Eight pump tubes are changed as one set. A holder at each end of their stretched length keeps them in order. The same part must serve both ends, so 600 a year are needed.

Datum: the seat it stands on and the vertical plane through the rotor's axis. The seat has two 3 mm pins, 6 mm high, 40 mm either side of the middle and 15 mm from the plane. A fixed spine reaches 7.5 mm from the plane. The tubes, 3 mm thick, stand 18.5 mm from it, at 8, 16, 24 and 32 mm either side of the middle. Each has a collar 4.8 mm wide and 3 mm high, and pulls down with up to 1.5 N.

At one end every collar rests on a slider, 7.8 mm wide and 6 mm high. An M2.5 x 25 screw from above, 13 mm from the plane, moves it by 10 mm. A flat 2 mm cover closes the outer side. The set is rinsed with ethanol and autoclaved at 121 °C.

Polypropylene is chosen for ethanol and the autoclave, and 600 a year can be milled without a mould. The block is 90 x 38 x 12.5 mm. Its back is 8.5 mm from the plane, 1 mm clear of the spine.

Two pockets open towards the cover. Each is 32 mm wide, for four sliders side by side, so neighbours and walls keep a slider from turning with its screw. At 23 mm high, a pocket leaves 14 mm for the slider and collar to move. Where no sliders are fitted, the collars rest on the pocket's 4 mm thick floor, so one part suits both ends.

Slots 3.2 mm wide run the full height and open to the same side. The tubes are laid in sideways, not threaded. Eight holes in the top guide the adjusting screws, with heads sunk 4 mm.

Two 3.3 mm holes below drop over the pins; the tubes' pull keeps the holder down. Two M2.5 threads take the cover.

The model, in CadQuery:

```python
"""Tube holder."""

import cadquery as cq

LOOSE = 0.3
TUBE_Y = 18.5
TUBE_PITCH = 8
TUBE_XS = [k * TUBE_PITCH for k in (-4, -3, -2, -1, 1, 2, 3, 4)]
HOLDER_Y = (8.5, 21)
HOLDER_HALF = 45
HOLDER_H = 38
HOLDER_PINS = [(-40, 15), (40, 15)]
COVER_HOLES = [(-40.5, 32), (40.5, 12)]
POCKET_Y = 10
POCKET_Z = (4, 27)
TUBE_SLOT = 3.2
TRIM_Y = 13
TRIM_SINK = 4
PITCH = {2.5: 0.45, 3: 0.5, 4: 0.7, 5: 0.8, 6: 1}
CLEAR = {2.5: 2.9, 3: 3.4, 4: 4.5}

bottom = cq.Workplane("XY")
top = cq.Workplane("XY", origin=(0, 0, HOLDER_H))
front = cq.Workplane("XZ", origin=(0, HOLDER_Y[1], 0))  # looks into the holder, along -Y


def tapped(body, plane, points, d, depth):
    """Blind threads, with the tap drill two pitches deeper."""
    body = body.copyWorkplane(plane).pushPoints(points).circle(d / 2).cutBlind(depth)
    drill = d - PITCH[d]
    return body.copyWorkplane(plane).pushPoints(points).circle(drill / 2).cutBlind(depth + 2 * PITCH[d])


holder = (
    front.center(0, HOLDER_H / 2)
    .rect(2 * HOLDER_HALF, HOLDER_H)
    .extrude(HOLDER_Y[1] - HOLDER_Y[0])
    .edges("|Y")
    .fillet(1)
)

# a pocket for each four sliders or collars
pockets = (
    front.pushPoints([(s * 2.5 * TUBE_PITCH, sum(POCKET_Z) / 2) for s in (-1, 1)])
    .rect(4 * TUBE_PITCH, POCKET_Z[1] - POCKET_Z[0])
    .extrude(HOLDER_Y[1] - POCKET_Y)
    .edges("|Y")
    .fillet(1.6)
)
holder = holder.cut(pockets)

slot_y = (TUBE_Y - TUBE_SLOT / 2, HOLDER_Y[1])
holder = (
    holder.copyWorkplane(bottom)
    .pushPoints([(x, sum(slot_y) / 2) for x in TUBE_XS])
    .rect(TUBE_SLOT, slot_y[1] - slot_y[0])
    .cutBlind(HOLDER_H)
    .copyWorkplane(top)
    .pushPoints([(x, TRIM_Y) for x in TUBE_XS])
    .cboreHole(CLEAR[2.5], 5, TRIM_SINK, HOLDER_H - POCKET_Z[1])
    .copyWorkplane(bottom)
    .pushPoints(HOLDER_PINS)
    .circle((3 + LOOSE) / 2)
    .cutBlind(7)
)
holder = tapped(holder, front, COVER_HOLES, 2.5, 8)

result = holder
```
